Upper housing half for a child's leg exerciser, over motor and mains parts. X runs toward the rail, which starts at X 156; Y from the middle, Z from the table.

- Lower half: rim at Z 24, X 30–172, Y ±146, nose to X 15.5; a tongue 2 high and 1.1 thick stands on the rim, 1.4 in from its edge; 3.5 mm screws rise at (32,±34), (56,±132), (148,±132).
- Motor top: Z 44. Side parts: Z 37.
- Key board, 1.6 mm, screwed at (42,−22), (42,30), (69,−54), (116,−42), (115,40), (66,−14). Twelve keys, 8.4 mm tall, stand 1.4 mm proud; positions per keypad drawing. Display 33 x 58 at (91,13).
- Rail: 126 wide, top Z 39.5; ridge 48 wide to Z 43. End plate before it: X 140–156, top Z 39.5.
- A moving post reaches X 158.5: leave 20 mm for fingers.
- Openings at Z 24: inlet 27.5 x 20, Y −97, with M3 screws 40 apart; switch 19.2 x 13, Y 74; rear socket 15, Y 80.
- Spills, disinfectant, mains. 600 yearly.

The keys set the board 7 mm below the face. With the 1.6 mm board and 2.4 mm of air over the motor, the face comes to Z 55. Only the middle needs that height, so the sides drop to Z 43, level with the rail's ridge.

The raised part ends at X 132, about 26 mm from the post at its nearest. Behind it the deck is flush with the ridge, so there is no step to trap a finger.

Flame-retardant ABS is moulded with a 2.5 mm wall and 3 degrees of draft. The seam halves the inlet, switch and socket openings, which avoids slides. A rebate inside the rim takes the lower half's tongue and keeps spills out at the seam.

The deck is open round the ridge with a gap of 1.7 mm, and lies 1 mm above the rail and end plate. Unsealed, a spill would run down that gap and on under the deck to the motor and mains parts. A strip of soft closed-cell EPDM foam, 8 mm wide and 1.5 mm thick, is therefore stuck on the end plate and rail before the housing halves go on. It runs under the deck across the front of the opening, at X 147–155, and back along both sides, at Y ±29 to ±37. At X 164–172 it turns outward under the back wall and goes down both sides of the rail, past the seam, to Z 8. The ridge stays free at the back, so a spill runs out there along the rail.

The deck squeezes the strip to 1 mm. The back wall's cut-out follows the rail's top, shoulders and sides at 0.9 mm; with 0.3 mm on top, the strip would have no room. The lower half's cut-out leaves it 0.6 to 1.2 mm, and below Z 8 closes onto the rail.

Six long bosses reach the seam for the housing screws; six short ones carry the board. The face has a 0.3 mm recess for a printed film, so the film's edge isn't picked up by wiping.

The model, in CadQuery:

```python
"""Console top."""

from math import atan2, cos, radians, tan
import cadquery as cq

WALL = 2.5
FOOT_H = 3
FLOOR = FOOT_H + WALL  # the rail lies on this level
TOP_DRAFT = 3
SHUT_OFF = 3  # the sides of the openings on a seam lean this much, for the mould's halves to shut on
CONSOLE_SEAM, WING_TOP, CONSOLE_TOP = 24, 43, 55
WING_FRONT, WING_BACK, WING_Y = 30, 172, 146
CONSOLE_BACK = 132  # the raised middle ends 26 mm short of the post at its stop, and the deck behind it is flush with the rail's ridge
TONGUE_H, TONGUE_T, TONGUE_PLAY = 2, 1.1, 0.15  # the bottom's tongue stands inside the top's rim and keeps spills out
CONSOLE_WINGS = [(WING_FRONT, -WING_Y, 24), (WING_BACK, -WING_Y, 28), (WING_BACK, WING_Y, 28), (WING_FRONT, WING_Y, 24)]
CONSOLE_HUMP = [(13, 0, 110), (29, -75, 38), (CONSOLE_BACK, -75, 10), (CONSOLE_BACK, 75, 10), (29, 75, 38)]
CONSOLE_POSTS = [(x, side * y) for x, y in ((32, 34), (56, 132), (148, 132)) for side in (-1, 1)]
INLET_Y, INLET_PITCH, INLET_CUT = -97, 40, (27.5, 20)  # IEC 60320 C14, screw flange
ROCKER_Y, ROCKER_CUT = 74, (19.2, 13)
LEAD_Y = 80
SOCKET_RIM = 15
RAIL_START = 156
RAIL_Y = 63
RAIL_H = 34
RAIL_TOP = FLOOR + RAIL_H
RIDGE_TOP = 43
RIDGE_Y = 24
RAIL_R = 16.8  # the rail's rounded shoulders
SEAL_GAP = 0.9  # the back wall squeezes a 1.5 mm foam strip on the rail to this; the deck squeezes it to 1
KEY_GAP = 4.5
OVERLAY_T = 0.3
BOARD_DROP = WALL + KEY_GAP  # from a keypad's face down to its board
WINDOW, KEY_PITCH = (58, 33), 9.5
OVAL_KEY, ROUND_KEY, START_KEY = (9, 6), (8.6, 8.6), (15, 11.5)
PANEL_WINDOW = (91, 13, 90)
PANEL_KEYS = {"oval": [(72.5 + KEY_PITCH * k, -28, 90) for k in range(5)], "round": [(78, -45, 0), (98, -45, 0), (56, 23, 0), (56, -1, 0)], "grey": [(60.5, -31, 0), (60.5, -48, 0)], "start": [(47, -38, 90)]}
PANEL_OUTLINE = [(33, 0, 150), (38, -59, 20), (122, -59, 10), (122, 59, 10), (38, 59, 20)]
PANEL_POSTS = [(42, -22), (42, 30), (69, -54), (116, -42), (115, 40), (66, -14)]
KEY_SIZES = {"oval": OVAL_KEY, "round": ROUND_KEY, "grey": ROUND_KEY, "start": START_KEY}


def outline(plane, corners, inset=0.0):
    """A loop on a workplane through corners (x, y, radius), listed anticlockwise, with every edge moved in by inset."""
    turns = []
    for k, (x, y, r) in enumerate(corners):
        here = cq.Vector(x, y)
        come = (here - cq.Vector(*corners[k - 1][:2])).normalized()
        go = (cq.Vector(*corners[(k + 1) % len(corners)][:2]) - here).normalized()
        turn = atan2(come.cross(go).z, come.dot(go))
        here += cq.Vector(-come.y - go.y, come.x + go.x).normalized() * (inset / cos(turn / 2))
        lead = (r - inset) * tan(turn / 2) if r else 0
        turns.append((here - come * lead, here + go * lead))
    loop = plane.moveTo(turns[-1][1].x, turns[-1][1].y)
    for start, end in turns:
        loop = loop.lineTo(start.x, start.y)
        if (end - start).Length > 1e-6:
            loop = loop.tangentArcPoint((end.x, end.y), relative=False)
    return loop.close()


def post(d, z0, z1, draft):
    """A drafted round post that is d across at z0 and widens toward z1."""
    wide = d / 2 + abs(z1 - z0) * tan(radians(draft))
    return (
        cq.Workplane("XZ")
        .polyline([(0, z0), (d / 2, z0), (wide, z1), (0, z1)])
        .close()
        .revolve(360, (0, 0, 0), (0, 1, 0))
    )


def slab(corners, height, draft, edge, inset):
    """A drafted body on z = 0 with a rounded top edge; with inset, the room inside its wall."""
    body = outline(cq.Workplane("XY"), corners, inset).extrude(height - inset, taper=draft)
    return body.faces(">Z").edges().fillet(edge - inset)


def blended(first, second, radius):
    """Two bodies as one, with the creases between them filled."""

    def is_crease(edge):
        middle = cq.Vertex.makeVertex(*edge.positionAt(0.5).toTuple())
        return edge.BoundingBox().zmax > 0.5 and all(middle.distance(body.val()) < 1e-3 for body in (first, second))

    return first.union(second).edges().filter(is_crease).fillet(radius)


def console_top_body(inset=0.0):
    wings = slab(CONSOLE_WINGS, WING_TOP - CONSOLE_SEAM, TOP_DRAFT, 8, inset)
    hump = slab(CONSOLE_HUMP, CONSOLE_TOP - CONSOLE_SEAM, TOP_DRAFT, 7, inset)
    return blended(wings, hump, 4).translate((0, 0, CONSOLE_SEAM))


def across(x):
    """A workplane in (y, z), facing along x."""
    return cq.Workplane("YZ", origin=(x, 0, 0))


def console_notch():
    """The room for the rail: the console's deck lies 1 mm above it, and is open over the ridge."""
    half = [
        (RAIL_Y + SEAL_GAP, CONSOLE_SEAM - 2, 0),
        (RAIL_Y + SEAL_GAP, RAIL_TOP + SEAL_GAP, RAIL_R + SEAL_GAP),
        (RIDGE_Y + 3.4, RAIL_TOP + SEAL_GAP, 0),
        (RIDGE_Y + 1.8, RIDGE_TOP - 1, 0),
        (RIDGE_Y + 1.7, RIDGE_TOP + 2, 0),
    ]
    corners = half + [(-y, z, r) for y, z, r in half[::-1]]
    return outline(across(RAIL_START - 0.3), corners).extrude(WING_BACK + 1 - (RAIL_START - 0.3))


def console_rebate(play):
    """The rebate that takes the tongue on the console's seam, which stops short of the openings."""

    def layer(inset, taper):
        wings, hump = (
            outline(cq.Workplane("XY"), corners, inset).extrude(TONGUE_H + play, taper=taper)
            for corners in (CONSOLE_WINGS, CONSOLE_HUMP)
        )
        return wings.union(hump)

    rebate = layer(WALL - TONGUE_T - play, TOP_DRAFT).cut(layer(WALL + 4 * play, 0))
    for x, y, width in (
        (WING_FRONT, INLET_Y, INLET_PITCH + 8),
        (WING_FRONT, ROCKER_Y, ROCKER_CUT[0] + 5),
        (WING_BACK, 0, 2 * RAIL_Y + 14),
        (WING_BACK, LEAD_Y, 24),
    ):
        rebate = rebate.cut(cq.Workplane("XY").box(12, width - 4 * play, 10).translate((x, y, 0)))
    return rebate.translate((0, 0, CONSOLE_SEAM))


def console_openings(out=1):
    """The openings on the console's seam, each drafted toward both shells; out is how far they run on outside the wall."""
    cuts = []
    for y, (w, h) in ((INLET_Y, INLET_CUT), (ROCKER_Y, ROCKER_CUT)):
        lean = h / 2 * tan(radians(SHUT_OFF))
        points = [(-w / 2, -h / 2), (w / 2, -h / 2), (w / 2 + lean, 0), (w / 2, h / 2), (-w / 2, h / 2), (-w / 2 - lean, 0)]
        cuts.append(
            across(WING_FRONT - out)
            .polyline([(y + a, CONSOLE_SEAM + b) for a, b in points])
            .close()
            .extrude(5 + out)
        )
    for y in (-INLET_PITCH / 2, INLET_PITCH / 2):
        cuts.append(across(WING_FRONT - out).moveTo(INLET_Y + y, CONSOLE_SEAM).circle(3.4 / 2).extrude(4 + out))
    cuts.append(across(WING_BACK - 5).moveTo(LEAD_Y, CONSOLE_SEAM).circle(SOCKET_RIM / 2 + 0.2).extrude(5 + out))
    return cuts


def screw_bosses(places, foot, room):
    """Bosses for 3.5 mm tapping screws, from the level foot up to the shell's ceiling."""
    boss = post(7, foot, foot + 32, 0.7).cut(post(2.4, foot + 33, foot - 1, 0.5))
    return [boss.translate((x, y, 0)).intersect(room) for x, y in places]


def keypad_cuts(top, edge, keys, window):
    """What a keypad takes out of the face at the level top: the overlay's recess, the window and the keys' holes."""
    recess = outline(cq.Workplane("XY", origin=(0, 0, top - OVERLAY_T)), edge, -0.2).extrude(1)

    above = cq.Workplane("XY", origin=(0, 0, top + 1))
    depth = WALL + 1.2
    x, y, turn = window
    pane = (
        above.transformed(offset=(x, y, 0), rotate=(0, 0, turn))
        .rect(*WINDOW)
        .extrude(-depth)
        .edges("|Z")
        .fillet(1)
    )

    holes = above
    for kind, places in keys.items():
        w, h = (size + 2 * 0.2 for size in KEY_SIZES[kind])
        for x, y, turn in places:
            holes = holes.moveTo(x, y)
            holes = holes.circle(w / 2) if w == h else holes.slot2D(w, h, turn)
    return [recess, pane, holes.extrude(-depth)]


body = console_top_body().cut(console_top_body(WALL))
for tool in [console_notch(), console_rebate(TONGUE_PLAY), *console_openings()]:
    body = body.cut(tool)
for tool in keypad_cuts(CONSOLE_TOP, PANEL_OUTLINE, PANEL_KEYS, PANEL_WINDOW):
    body = body.cut(tool)

for boss in screw_bosses(CONSOLE_POSTS, CONSOLE_SEAM, console_top_body(WALL - 0.5)):
    body = body.union(boss)

# Bosses under the panel that carry the key board, and their pilot holes for 2.2 mm tapping screws
board_boss = post(4.6, -BOARD_DROP, -WALL + 0.5, 1.5)
pilot = post(1.65, -1.5, -BOARD_DROP - 1, 0.5)
for x, y in PANEL_POSTS:
    body = body.union(board_boss.translate((x, y, CONSOLE_TOP)))
for x, y in PANEL_POSTS:
    body = body.cut(pilot.translate((x, y, CONSOLE_TOP)))

result = body
```
